In a flooded thruster the propeller pulls its shaft forward with up to 20 N. This small part stops it at the back of the motor. Each vehicle has seven, so 350 a year.

Datum is the rear face of a plastic bush with an 11 mm flange. The shaft is 4.92 mm in diameter, ends 6 mm behind the datum, and has a flat 0.5 mm deep and 3.6 mm long, centred 2.6 mm behind it. The part turns with the shaft at 3,000 rpm inside a slot 14 mm wide, and must leave 0.1 mm of end play. It must come off again for a bush change. The water may be salt.

The front face rubs on the bush, so it must be smooth, square to the bore and free of rust. I turn the collar from stainless 316 and cut face and bore in one chucking.

It is 12 mm in diameter. The face inside its 0.3 mm chamfer then covers the whole 11 mm flange, and 20 N over about 70 mm² is only 0.3 MPa. In the slot it keeps 1 mm on each side. The length is 5 mm, so with the end play it stops 0.9 mm short of the shaft's end.

An M3 set screw halfway along bears on the flat, which stops it slipping round and lets it come off without a mark on the running surface. A 4 mm screw reaches from the flat to 5.96 mm from the axis, just under the surface, so nothing sticks out as it spins.

CAD program (CadQuery, mm):

```python
"""Collar. z points forward along the shaft's axis; the datum, the bush's rear face, is at z = -36."""

import cadquery as cq

BASE_BACK = -35
BUSH_ID = 5
BUSH_T = 1
END_PLAY = 0.1
COLLAR_D = 12
COLLAR_L = 5
COLLAR_Z = BASE_BACK - BUSH_T - END_PLAY - COLLAR_L

EDGE = 0.3      # chamfer on small turned pieces
SET_SCREW_Z = COLLAR_Z + COLLAR_L / 2

collar = (
    cq.Workplane("XY", origin=(0, 0, COLLAR_Z))
    .circle(COLLAR_D / 2)
    .circle(BUSH_ID / 2)
    .extrude(COLLAR_L)
    .edges("%CIRCLE")
    .chamfer(EDGE)
)

set_screw_hole = cq.Workplane("YZ", origin=(0, 0, SET_SCREW_Z)).circle(3 / 2).extrude(COLLAR_D)

result = collar.cut(set_screw_hole)
```
